- Takes one screw from each of two lanes at a time and carries both to two wells, where air blows them away.
- Screws: M3 x 8 pan heads, 5.6 across the head, hanging by it.
- It slides in a channel 9 wide and 12 high under a flat lid. The channel's closed end has corners of 3.5 radius.
- Datum: middle of the channel's width and height, midway between the lanes. Lanes at y ±12, coming from one side, where the heads slide on a seat 3 below the lid; wells on that same side at y -27 and -3.
- The channel ends at y -38 and stops the travel of 15.
- A cylinder rod with an M4 thread pulls and pushes on the axis from +y with up to 39 N.
- Air comes from the side opposite the wells, level with the axis.
- One of the two units in a machine has its lanes on the other side.
- About 1.5 million strokes a year; 80 pieces a year.

Screws rub on this piece all day, so it is 16MnCr5, milled, case hardened, ground and hard chromed. At 8.9 x 11.9 mm it has 0.05 mm of play on every side. Its front lies at y -23 and meets the channel's end after 15 mm, with corners of 3.6 mm radius that clear those of the channel.

Two notches at y ±12 open toward the lanes. Each is 3.8 mm wide for the shank, with a recess 6.2 mm wide and 3.1 mm deep for the head. The recess is just deep enough sideways for one 5.6 mm head, so the next screw stays outside. The underside lies 8.8 mm below the head's seat, so the 8 mm shank doesn't touch the floor.

A 2 mm hole behind each notch lets the air push the screw out. Both faces are recessed, so the piece turned over serves the other side. Turning the rod in its M4 thread sets the notches to the lanes.

CAD program (OpenSCAD, mm):

```openscad
// Shuttle. Each screw hangs by its head in a notch. Both faces are recessed, so that it serves either side. stock: what is left for grinding.

$fn = 96;
eps = 0.01;

SIDES = [-1, 1];
PITCH = 0.7;  // M4
CORE = 3.3;
FEED_BORE = 6.2;
SCREW_HEAD = 5.6;
LANE_PITCH = 24;
LANES = [-LANE_PITCH / 2, LANE_PITCH / 2];
GROOVE_W = 3.4;
SHUTTLE_W = 9;
SHUTTLE_H = 12;
SHUTTLE_Y = [-23, 34];
SHUTTLE_PLAY = 0.05;
POCKET_DEPTH = 3.1;
POCKET_X = SHUTTLE_W / 2 - SHUTTLE_PLAY - SCREW_HEAD + FEED_BORE / 2;  // one head fills the notch, so the next stays outside

stock = 0;

front = SHUTTLE_Y[0];
rear = SHUTTLE_Y[1];
w = SHUTTLE_W / 2 - SHUTTLE_PLAY + stock;
h = SHUTTLE_H / 2 - SHUTTLE_PLAY + stock;
recess = POCKET_DEPTH + stock;
corner = 3.6 + 2 * stock;

// A hole down along -z from the origin.
module drilled(d, depth) {
    translate([0, 0, -depth])
        cylinder(d = d, h = depth + eps);
}

// Blind threads, with the tap drill three pitches deeper.
module tapped(m, depth) {
    drilled(m, depth);
    drilled(CORE, depth + 3 * PITCH);
}

// Slots that run from their round ends along x.
module notches(width, z0, z1) {
    for (y = LANES)
        translate([POCKET_X, y, z0])
            linear_extrude(z1 - z0)
                hull()
                    for (x = [0, SHUTTLE_W])
                        translate([x, 0])
                            circle(d = width);
}

module outline() {
    hull() {
        for (s = SIDES)
            translate([s * (w - corner), front + corner])
                circle(r = corner);
        translate([-w, front + corner])
            square([2 * w, rear - front - corner]);
    }
}

difference() {
    translate([0, 0, -h])
        linear_extrude(2 * h)
            outline();

    notches(GROOVE_W + 0.4, -h - eps, h + eps);
    notches(FEED_BORE, -h - eps, -h + recess);
    notches(FEED_BORE, h - recess, h + eps);

    // lets the blast into the notch
    for (y = LANES)
        translate([-w, y, 0])
            rotate([0, -90, 0])
                drilled(2, w + POCKET_X);

    // turning the rod sets the notches to the lanes
    translate([0, rear, 0])
        rotate([-90, 0, 0])
            tapped(4, 12);
}
```
